A stepper motor drives a ball screw through a 20 mm coupling, and this plate holds the motor to the end of the axis's profile. Heights are from the profile's underside, which stands on a table.

- Profile end: 40 × 20 mm, M5 threads at ±10 mm, height 10; two 3 mm pins on the centreline at heights 3.2 and 16.8, standing out 4 mm.
- Motor: NEMA 23, axis at height 51, its flange 8 mm from the profile's end. Pilot 38.1 mm diameter and 1.5 mm high, flange 5 mm thick, M4 screws on a 47.14 mm square.
- Load: 0.7 kg overhung and 1.2 N m. The screw's thrust is taken elsewhere.
- Room: another carriage passes beside the axis, so stay within 30 mm of the centreline.

It works in a dry room. 1,600 are needed each year.

Alignment matters here more than strength. Milling 6061-T6 lets the pilot bore and the pin holes be held to each other. The bore is 38.15 mm for the 38.1 mm pilot and 2 mm deep, so the motor seats on its flange and not on the pilot. A 28 mm hole goes on through, wide enough for the coupling to pass.

The motor's screw pattern sets the outline. At 57 × 80 mm there is about 5 mm from the hole centres to the edges, and the sides stay 1.5 mm inside the 30 mm limit. The four M4 holes are tapped in the plate. With 12 mm screws through the 5 mm flange, 7 mm of thread engages in the 8 mm thickness.

The M5 heads are sunk in 5.2 mm counterbores below the motor. The upper pin hole is 3 mm and locates; the lower, at 3.05 mm, only clocks the plate.

CAD program (CadQuery, mm):

```python
"""Motor plate, drawn lying down: y is the height above the profile's underside, and z runs from the profile's end toward the motor."""

import math
import cadquery as cq

CLEARANCE = {3: 3.4, 4: 4.5, 5: 5.5}
COUNTERBORE = {3: 6, 4: 8, 5: 9.5}
DRILL_POINT = 140
LEAD_IN = 0.5
DOWEL_D = 3
DOWEL_IN_PLATE = 4.5
DOWEL_HEIGHTS = (3.2, 16.8)
DOWEL_PAIR_D = (3.05, DOWEL_D)  # lower, upper: the close hole places the plate, the wider one clocks it and takes up the error in their distance
DOWEL_PILOT_D, DOWEL_LEAD_IN, PAST_REAMER = 2.8, 0.3, 0.6
PROFILE_H = 20
SLOT_X = 10
PORTS = [(side * SLOT_X, PROFILE_H / 2) for side in (-1, 1)]
DOWELS = [(0, height) for height in DOWEL_HEIGHTS]
AXIS_Z = 51
PLATE_T, PLATE_SEAT = 8, 2.8
MOTOR_PLATE_W, MOTOR_PLATE_H, MOTOR_PLATE_CORNER = 57, 80, 2.5
MOTOR_PITCH = 47.14
MOTOR_HOLES = [(x * MOTOR_PITCH / 2, y * MOTOR_PITCH / 2) for y in (-1, 1) for x in (-1, 1)]
PILOT_BORE_D, PILOT_BORE, COUPLING_HOLE_D = 38.15, 2, 28


def point_length(d):
    return d / 2 / math.tan(math.radians(DRILL_POINT / 2))


def turned(*points):
    """A solid of revolution about Z through (radius, z) points."""
    return cq.Workplane("XZ").polyline(points).close().revolve(360, (0, 0, 0), (0, 1, 0))


def dowel_hole(d, depth, beyond):
    """What a blind reamed hole takes away, from z = 0 up; its pilot drill goes on beyond the reamer."""
    r, pilot = d / 2, DOWEL_PILOT_D / 2
    return turned((0, 0), (0, depth + beyond + point_length(DOWEL_PILOT_D)), (pilot, depth + beyond), (pilot, depth), (r, depth), (r, DOWEL_LEAD_IN), (r + DOWEL_LEAD_IN, 0))


def plate_outline(width, height, corner):
    return [(-width / 2, 0), (width / 2, 0), (width / 2, height - corner), (width / 2 - corner, height), (corner - width / 2, height), (-width / 2, height - corner)]


def profile_plate(width, height, corner):
    """The blank of a plate that is screwed and dowelled to a profile's end; z = 0 lies on the profile."""
    plate = (
        cq.Workplane("XY")
        .polyline(plate_outline(width, height, corner))
        .close()
        .extrude(PLATE_T)
        .faces(">Z")
        .workplane(origin=(0, 0, PLATE_T))
        .pushPoints(PORTS)
        .cboreHole(CLEARANCE[5], COUNTERBORE[5], PLATE_T - PLATE_SEAT)
    )
    for (x, y), d in zip(DOWELS, DOWEL_PAIR_D):
        plate = plate.cut(dowel_hole(d, DOWEL_IN_PLATE, PAST_REAMER).translate((x, y, 0)))
    return plate


blank = profile_plate(MOTOR_PLATE_W, MOTOR_PLATE_H, MOTOR_PLATE_CORNER)
result = (
    blank.faces(">Z")
    .workplane(origin=(0, AXIS_Z, PLATE_T))
    .cboreHole(COUPLING_HOLE_D, PILOT_BORE_D, PILOT_BORE)
    .pushPoints(MOTOR_HOLES)
    .hole(4)
    .faces(">Z")
    .edges("%CIRCLE")
    .edges(cq.selectors.RadiusNthSelector(-1))
    .chamfer(LEAD_IN)
)
```
